We need the back wall of a 4U server case. Datum: centreline (x to the right seen from the front), underside of the floor, outer face of the wall.

The tub around it has inner sides at x ±213.8, which step 1.8 mm inward above z 158.5, a floor top at z 1.2 and a cover underside at z 174.8. Under the cover the tub's rim is turned in to x ±206.2, and the cover's lip laps the wall's outside down to z 169. Rivets 3.2 sit 8 mm in: sides at z 19, 81 and 142; floor at x -122.4 and 14.

A card and I/O recess, 15 mm deep, is riveted inside. Its mouth spans x -208 to 103 for z 12 to 64, and x -208 to -56.7 up to z 124. It has no wall of its own at the step, x -56.7, z 64 to 124. Its 3.2 rivets sit at (-196, 130), (-134, 130), (-73, 130), (-6.5, 70), (83.5, 70), (-196, 6), (-56, 6) and (83.5, 6).

An ATX supply, 86 x 150, is centred at (159, 78) on an inner plate held by M3 screws at (207, 159), (116.5, 159), (207, 21.5) and (111, 21.5). The plate spans x 106.7 to 211.3 and shares two spare 4 mm holes with the wall, at (207, 133) and (110, 133).

Two 80 mm fans go above the I/O area, holes 71.5 square; one must pass 17 l/s. Cards need venting too. Yearly need: 3,000.

Large openings leave narrow strips here: 12.5 mm between recess and supply, and about 11 mm under the recess. The wall gets its stiffness from its edges, with flanges 14 mm deep at the sides, two 80 mm wide feet on the floor and a 6.5 mm flange under the cover. It is 1.0 mm galvanised steel, punched on a turret and bent on a brake.

The recess lacks a wall at its step, so a flap bent in from the opening's edge closes it, without a further piece.

The fans sit side by side at x -14 and 66.5, z 128.5. The first clears the flap by 1.7 mm. Each has a punched grille of 154 hexagons, 4.4 mm across flats, so no outer guard is needed. That is 26 cm² of holes, about 20 cm² of it outside a 35 mm fan hub, so 17 l/s passes at about 8.5 m/s. Another 172 hexagons vent the space above the cards.

The hexagons of all three fields stand flat to flat, with webs of 1.1 mm. Corner to corner, the same holes would leave webs of only 0.4 mm, which tear when 1.0 mm sheet is punched.

The supply's opening is 87 mm wide and runs out through the bottom edge. Rivets, plate screws and fan screws are countersunk, so the outside stays flat.

At x -215, z 19 and 81, only 6 mm lie between the tub's outer face and the recess's 1 mm wall, too little for an unset 3.2 x 6 blind rivet with its mandrel head. So the wall is riveted to the tub first, and the recess to the wall after that. A set rivet reaches about 4.8 mm in, 1.2 mm short of the recess. The flap bars the way straight down, so the recess is lowered in front of it, and 4 mm to the right of its place, as its side at x -209 would meet the tub's rim at x -206.2. Below the rim it is moved left, pushed back while held about 8 mm high, over the board standoffs and the rivets of the feet, and then let down.

The part in FreeCAD (millimetres):

```python
"""Rear wall, placed as in the case: y = 0 is the case's front, and the wall's outer face lies at y = 444.8."""

import FreeCAD as App
import Part
from FreeCAD import Vector
from math import radians, sin, tan

W, D, H = 430, 446, 176
T = 1.2
TI = 1.0
SIDES = (-1, 1)
WALL, LINER = W / 2, W / 2 - T  # a side wall's outer and inner face
BACK, CEILING = D - T, H - T  # the rear wall's outer face, the cover's underside
SEAM = 0.2
JOGGLE_Z = (158.5, 165)
RIM = 7
REAR_FLANGE, REAR_TOP, REAR_FEET, REAR_FOOT = 14, 6.5, (-122.4, 14), 80
FAN_HOLES = 71.5
REAR_FANS, GRILLE = [(-14, 128.5), (66.5, 128.5)], 7  # holes along the top and bottom of a six-sided grille; its slanting sides have one more
REAR_HEX, REAR_PITCH, REAR_VENT = 4.4, 5.5, (-134, 151.5)
RECESS_Y = BACK - TI - 15  # the recess's inner face
RECESS_X, RECESS_Z = (-208, -56.7, 103), (12, 64, 124)  # the L-shaped opening
LEDGE_TABS = (-196, -56, 83.5)
PSU_X, PSU_Z, PSU_SIZE = 159, 78, (86, 140, 150)  # ATX supply, on edge


def square(x, z, side):
    return [(x + i * side / 2, z + k * side / 2) for i in SIDES for k in SIDES]


FRAME_RIVETS = [(-196, 130), (-134, 130), (-73, 130), (-6.5, 70), (83.5, 70)] + [(x, 6) for x in LEDGE_TABS]
PLATE_SCREWS = [(207, 159), (116.5, 159), (207, 21.5), (111, 21.5)]
PLATE_SPARES = [(x, 133) for x in (207, 110)]
FAN_SEATS = [p for fan in REAR_FANS for p in square(*fan, FAN_HOLES)]
FLAT_HEADS = {2: 4, 3: 5.4, 3.2: 5.4, 3.5: 5.8, 4: 7.6, 5: 6.8}  # low countersunk heads, 120 degrees

FORWARD = Vector(0, -1, 0)


def prism(points, length):
    """A closed outline through the points, extruded along the vector length."""
    return Part.Face(Part.makePolygon(points + points[:1])).extrude(length)


def fold(points, t, length):
    """Sheet bent to the left: its thickness lies to the left of the points, its inner radius is t."""
    axis = Vector(length).normalize()
    left = [axis.cross(b - a).normalize() for a, b in zip(points, points[1:])]
    back = [q + (m + n) * (t / (1 + m.dot(n))) for q, m, n in zip(points, left[:1] + left, left + left[-1:])]
    sheet = prism(points + back[::-1], length)
    for outer, inner in zip(points[1:-1], back[1:-1]):
        for corner, radius in ((outer, 2 * t), (inner, t)):
            middle = corner + length * 0.5
            edge = min(sheet.Edges, key=lambda e: e.CenterOfMass.distanceToPoint(middle))
            sheet = sheet.makeFillet(radius, [edge])
    return sheet


def pad(u, v, height):
    """A rectangle from u[0], v[0] to u[1], v[1], extruded."""
    return Part.makeBox(u[1] - u[0], height, v[1] - v[0], Vector(u[0], BACK - height, v[0]))


def about(middle, size):
    return middle - size / 2, middle + size / 2


def countersink(body, points, d):
    hole = d + (0.1 if d == 3.2 else 0.3)
    r = FLAT_HEADS[d] / 2
    seats = []
    for x, z in points:
        top = Vector(x, BACK, z)
        shank = Part.makeCylinder(hole / 2, 2.5, top, FORWARD)
        head = Part.makeCone(r, 0, r / tan(radians(120 / 2)), top, FORWARD)
        seats.append(shank.fuse(head))
    return body.cut(Part.makeCompound(seats))


def honeycomb(pitch, across, lines):
    """Staggered lines of holes about 0, 0; every other line has one hole less."""
    step = pitch * sin(radians(60))
    return [((i - (across - 1 - k % 2) / 2) * pitch, (k - (lines - 1) / 2) * step) for k in range(lines) for i in range(across - k % 2)]


def grille(x, z):
    return [(x + (i - (2 * GRILLE - 1 - abs(k)) / 2) * REAR_PITCH, z + k * REAR_PITCH * sin(radians(60))) for k in range(-GRILLE, GRILLE + 1) for i in range(2 * GRILLE - abs(k))]


(x0, x1, x2), (z0, z1, z2), tall = RECESS_X, RECESS_Z, (T + 3, JOGGLE_Z[0] - 2)
half, inner = LINER - RIM - 2, BACK - REAR_FLANGE

wall = pad((-LINER + 2.6, LINER - 2.6), (T + SEAM, CEILING - 2.6), TI)
outline = [(LINER, inner), (LINER, BACK), (-LINER, BACK), (-LINER, inner)]
wall = wall.fuse(fold([Vector(x, y, tall[0]) for x, y in outline], TI, Vector(0, 0, tall[1] - tall[0])))
outline = [(BACK, CEILING - 8), (BACK, CEILING), (BACK - REAR_TOP, CEILING)]
wall = wall.fuse(fold([Vector(-half, y, z) for y, z in outline], TI, Vector(2 * half, 0, 0)))
for x in REAR_FEET:
    wall = wall.cut(pad(about(x, REAR_FOOT + 5), (0, T + 2.6), TI))
    outline = [(inner, T), (BACK, T), (BACK, 8)]
    wall = wall.fuse(fold([Vector(x - REAR_FOOT / 2, y, z) for y, z in outline], TI, Vector(REAR_FOOT, 0, 0)))

outline = [(x0, z0), (x2, z0), (x2, z1), (x1, z1), (x1, z2), (x0, z2)]
recess = prism([Vector(x, BACK, z) for x, z in outline], FORWARD * TI)
corners = [e for e in recess.Edges if abs(e.tangentAt(e.FirstParameter).y) > 0.5 and abs(e.CenterOfMass.x - x1) > 1]
recess = recess.makeFillet(2.5, corners)
supply = pad(about(PSU_X, PSU_SIZE[0] + 1), (0, PSU_Z + PSU_SIZE[2] / 2 + 1.5), TI)
wall = wall.cut(recess).cut(supply)
wall = wall.cut(pad((x1, x1 + 2.6), (z1, z2), TI))
outline = [(x1 + 5, BACK), (x1, BACK), (x1, RECESS_Y + TI + SEAM)]
wall = wall.fuse(fold([Vector(x, y, z1) for x, y in outline], TI, Vector(0, 0, z2 - z1 - 1.5)))  # closes the step of the recess
wall = wall.removeSplitter()

rivets = [Part.makeCylinder(3.3 / 2, 5, Vector(i * WALL, BACK - 8, z), Vector(-i, 0, 0)) for i in SIDES for z in (19, 81, 142)]  # set before the recess goes in
rivets += [Part.makeCylinder(3.3 / 2, 5, Vector(x, BACK - 8, 0)) for x in REAR_FEET]
spares = [Part.makeCylinder(4 / 2, 5, Vector(x, BACK, z), FORWARD) for x, z in PLATE_SPARES]
wall = wall.cut(Part.makeCompound(rivets + spares))
wall = countersink(wall, FRAME_RIVETS, 3.2)
wall = countersink(wall, PLATE_SCREWS, 3)
wall = countersink(wall, FAN_SEATS, 5)

vent = [(REAR_VENT[0] + u, REAR_VENT[1] + v) for u, v in honeycomb(REAR_PITCH, 25, 7)]
holes = vent + grille(*REAR_FANS[0]) + grille(*REAR_FANS[1])
flat, tip = REAR_HEX / 2, REAR_HEX / 2 / sin(radians(60))  # from a hexagon's middle to its flats and corners
punch = []
for x, z in holes:  # a corner at the top, so that flats face each other
    hexagon = [(x, z + tip), (x + flat, z + tip / 2), (x + flat, z - tip / 2), (x, z - tip), (x - flat, z - tip / 2), (x - flat, z + tip / 2)]
    punch.append(prism([Vector(u, BACK, v) for u, v in hexagon], FORWARD * (2 * T)))
wall = wall.cut(Part.makeCompound(punch))

result = wall
Part.show(result)
```
